On each side of a tiller's gearbox leg, a housing holds the rotor shaft's bearing and seal. 120 a year are needed.

Datum: the leg's machined seat, positive outward. The seat is 180 mm across, with a 100 mm bore and six M10 threads on a 154 mm circle. One thread is at the very bottom, and its screw doubles as the oil drain. The ball bearing, 110 x 27 mm, must start 3 mm out from the seat. A cassette seal, 110 x 12 mm, sits at 32 mm. A cup turning with the rotor covers the end: 128 mm inside and 136 mm outside, from 29 to 50 mm, its floor starting at 46 mm. The bottom screw, with a 16 mm head, has to come out past it.

The bearing load reaches 9 kN. The part's lower edge just touches the soil; stones and wet roots are thrown at it, and there is oil inside.

A flanged cup that works among flying stones wants a tough, round casting. I use ductile iron, since grey iron could crack when a stone strikes the flange. It is sand-cast, then turned, drilled and ground in the bearing seat.

One 110 mm bore takes both bearing and seal, so it is finished in one setting. It starts at 3 mm, against a shoulder with an 86 mm opening, and ends at 45 mm, 1 mm beyond the seal. At 9 kN the bearing presses on its seat with 9,000/(110 x 27) = 3 MPa.

The nose is 126 mm outside. That leaves an 8 mm wall and a 1 mm gap inside the turning cup, a narrow path for soil. The bottom screw's head also passes the cup by 1 mm, which is tight but enough to drain the oil without stripping the rotor.

The flange is 176 x 12 mm, inside the machined seat. A spigot of 99.9 mm and 8 mm length centres it.

CAD program (FreeCAD, mm):

```python
"""Rotor carrier. z = 0 is the seat on the gearbox leg."""

import FreeCAD as App
import Part
from FreeCAD import Vector
from math import cos, radians, sin

UP = Vector(0, 0, 1)


def polar(radius, angle):
    return radius * cos(radians(angle)), radius * sin(radians(angle))


def bolt_circle(diameter, count, start=0):
    return [polar(diameter / 2, start + 360 * k / count) for k in range(count)]


CLEAR = {3: 3.4, 4: 4.5, 5: 5.5, 6: 6.6, 8: 9, 10: 11, 12: 13.5, 16: 17.5, 20: 22, 24: 26}
B6310 = (50, 110, 27)
SPIGOT_PLAY = 0.1
SNUG = 0.015  # a ball bearing's interference, k5 and N7; these bearings have C3 play
CARRIER_PILOT = 100
CARRIER_BOLTS = bolt_circle(154, 6, 30)
CARRIER_NOSE = (126, 45)


def section(*points):
    """The half section (r, z) of a turned piece. A negative third number chamfers that corner."""
    spots, corners = [Vector(p[0], 0, p[1]) for p in points], []
    for k, (p, spot) in enumerate(zip(points, spots)):
        if len(p) > 2:
            a = (spots[k - 1] - spot).normalize()
            b = (spots[(k + 1) % len(spots)] - spot).normalize()
            corners += [spot - a * p[2], spot - b * p[2]]
        else:
            corners.append(spot)
    return Part.Face(Part.makePolygon(corners + corners[:1]))


pilot, bore, nose, end = (CARRIER_PILOT - SPIGOT_PLAY) / 2, (B6310[1] - SNUG) / 2, CARRIER_NOSE[0] / 2, CARRIER_NOSE[1]
carrier = section((43, -8, -0.5), (pilot, -8, -1), (pilot, 0), (88, 0, -0.5), (88, 12, -1), (nose, 12), (nose, end, -2), (bore, end, -1), (bore, 3), (43, 3, -0.5)).revolve(Vector(0, 0, 0), UP, 360)
carrier = carrier.cut([Part.makeCylinder(CLEAR[10] / 2, 12, Vector(x, y, 0)) for x, y in CARRIER_BOLTS])

result = carrier
Part.show(result)
```
